The seat of a stool sits on its gas spring through this socket alone. The spring ends in a 1:20 cone on the diameter, 26 mm at the top and 28 mm at 40 mm below. Measured down from that top, the socket is welded into two sheets with 32.2 mm holes: a seat plate whose underside is at 6 mm, and a bracket floor from 33.5 to 36 mm. A release pin stands up out of the cone's end and must stay reachable. The socket may seat up to 2 mm high or low on the cone, all errors together, before the release lever's stroke fails to open the valve. It carries 1,000 N, up to 210 mm off centre, and must come off for repair. 20,000 are needed a year.

On a 1:20 cone, 2 mm of height is 0.1 mm of diameter. Turning holds the bore to 0.02 mm either way, or 0.4 mm of height, which leaves 1.6 mm, or 0.08 mm of diameter, for the weld's shrinkage and the spring's own cone. So the S235 socket is turned and bored to size, then welded in. How far the weld draws the bore in is still to be measured, with a taper plug gauge in the first welded sockets; if it is too much, the socket is taper-reamed to the gauge after welding. It is open at both ends, which lets the boring tool run out and leaves the release pin free.

It is 36 mm long, from the spring's top to the bracket's underside, and 32 mm across. The wall is 3 mm at the top and 2.1 mm at the wide end. The bore is 0.005 mm under the cone, so the sitter's weight seats it within 0.1 mm.

Two 35 mm collars set the heights without a gauge: the lower stands on the bracket's floor, and the plate lies on the upper. The weight thus bears on a shoulder as well as on the weld. A sitter 210 mm out makes 210 Nm, or about 7 kN at each sheet.

CAD program (CadQuery, mm):

```python
"""Taper socket, upright on Z.

Heights are from the underside of the seat plate's rim, 14 above the spring's top; the plate's middle is dished 20 down from there.
Only CYLINDER_CONE and PLATE_Z are heights from the floor.
"""

import cadquery as cq

TAPER = 1 / 20  # on the diameter: the 50 mm base cone and 28 mm seat cone of chair gas lifts
CUP_WEDGED = 0.005  # how much smaller the bore is than the spring's cone, which a sitter drives only 0.1 past its first touch
CYLINDER_D = 28
CYLINDER_CONE = 600
PLATE_Z = 654
DISH_DEPTH = 20
BRACKET_T = 2.5
BRACKET_Z = -50
CUP_D, CUP_COLLAR_D, CUP_COLLAR_H, CUP_TOP = 32, 35, 3.5, -14


def cylinder_r(z):
    return (CYLINDER_D - TAPER * max(z - CYLINDER_CONE, 0)) / 2


def cup_r(z):
    return cylinder_r(PLATE_Z + z) - CUP_WEDGED / 2


def cup_outline():
    """One collar stands on the bracket; the dish lies on the other."""
    r, collar, low, high = CUP_D / 2, CUP_COLLAR_D / 2, BRACKET_Z + BRACKET_T, -DISH_DEPTH
    return [(cup_r(BRACKET_Z), BRACKET_Z), (r, BRACKET_Z), (r, low), (collar, low), (collar, low + CUP_COLLAR_H - 1.5), (r, low + CUP_COLLAR_H),
            (r, high - CUP_COLLAR_H + 1), (collar, high - 1), (collar, high), (r, high), (r, CUP_TOP), (cup_r(CUP_TOP), CUP_TOP)]


result = cq.Workplane("XZ").polyline(cup_outline()).close().revolve(360, (0, 0, 0), (0, 1, 0))
```
